To open the ankle strap of a skate, a child lifts the tail of a small metal lever, which lies almost flat and is hard to catch with a finger. We want a soft handle on it.

From the lever's tail edge, taken as zero, there is a bar 2.5 mm wide and 2.4 mm thick, then a slot 2.5 mm long and 17 mm across. The lever's top is flat from there to its head at 21.5 mm. The handle should lie over the lever toward the head and be easy to pinch beyond it. It must not come off the bar.

The pull is up to 30 N, over and over, with gloves at times and in the wet. The lever is already in its buckle when the handle is fitted. 200,000 a year.

A loop of polyester webbing is soft to the fingers, stands wet and can be threaded on to a lever that is already mounted. It is 16 mm wide, which leaves 1 mm in the slot, and 1 mm thick, so it passes the 2.5 mm slot easily.

The webbing wraps the tail bar, comes up through the slot and turns back under its own upper layer. That upper layer runs 32 mm from the tail, about 10 mm past the lever's head, and this is the part to pinch.

The lap is 24 mm long. Two bar tacks, each 13 mm wide, sew the layers together at 12 and 24 mm from the tail. The first closes the loop and the second keeps the lap's end from peeling.

The strip is cut hot, which seals its edges against fraying, and is sewn only once it is threaded through.

The model, in CadQuery:

```python
"""Pull tab, as it lies on the lever: x runs across, y toward the lever's head.

The lever's tail edge, the brief's zero, lies at y = -15, and the lever's underside at z = 13.
"""

import cadquery as cq

LEVER_Z = 13
LEVER_T = 2.4
LEVER_TAIL = -15
TAB_W = 16
TAB_T = 1
TAB_L = 33
TAB_LAP = 24
TAB_BAR = 2.5
TACK, TACK_Y = (13, 1.5, 2.2), (12, 24)  # two bar tacks sew the tab's lap; their places from the lever's tail


def webbing():
    """The webbing: round the lever's tail, up through its slot, and back under itself, where it is sewn."""
    end, slot = LEVER_TAIL - TAB_T, LEVER_TAIL + TAB_BAR + TAB_T
    under, lap, top = LEVER_Z - 1.1 * TAB_T, LEVER_Z + LEVER_T + 0.55 * TAB_T, LEVER_Z + LEVER_T + 1.6 * TAB_T
    half = TAB_T / 2

    # the corners on the outside and on the inside of each bend
    outer = [(end - half, top + half), (end - half, under - half), (slot + half, under - half), (slot - half, lap + half)]
    inner = [(end + half, top - half), (end + half, under + half), (slot - half, under + half), (slot + half, lap - half)]
    outline = [
        (end + TAB_L, top + half),
        *outer[:3],
        inner[3],
        (slot + TAB_LAP, lap - half),
        (slot + TAB_LAP, lap + half),
        outer[3],
        *inner[2::-1],
        (end + TAB_L, top - half),
    ]
    body = cq.Workplane("YZ").polyline(outline).close().extrude(TAB_W / 2, both=True)

    for corners, radius in ((outer, 1.5 * TAB_T + half), (inner, 1.5 * TAB_T - half)):
        for y, z in corners:
            body = body.edges(cq.selectors.NearestToPointSelector((0, y, z))).fillet(radius)
    return body


tacks = (
    cq.Workplane("XY", origin=(0, 0, LEVER_Z + LEVER_T + 1.075 * TAB_T))
    .pushPoints([(0, LEVER_TAIL + y) for y in TACK_Y])
    .box(*TACK)
)

result = webbing().union(tacks)
```
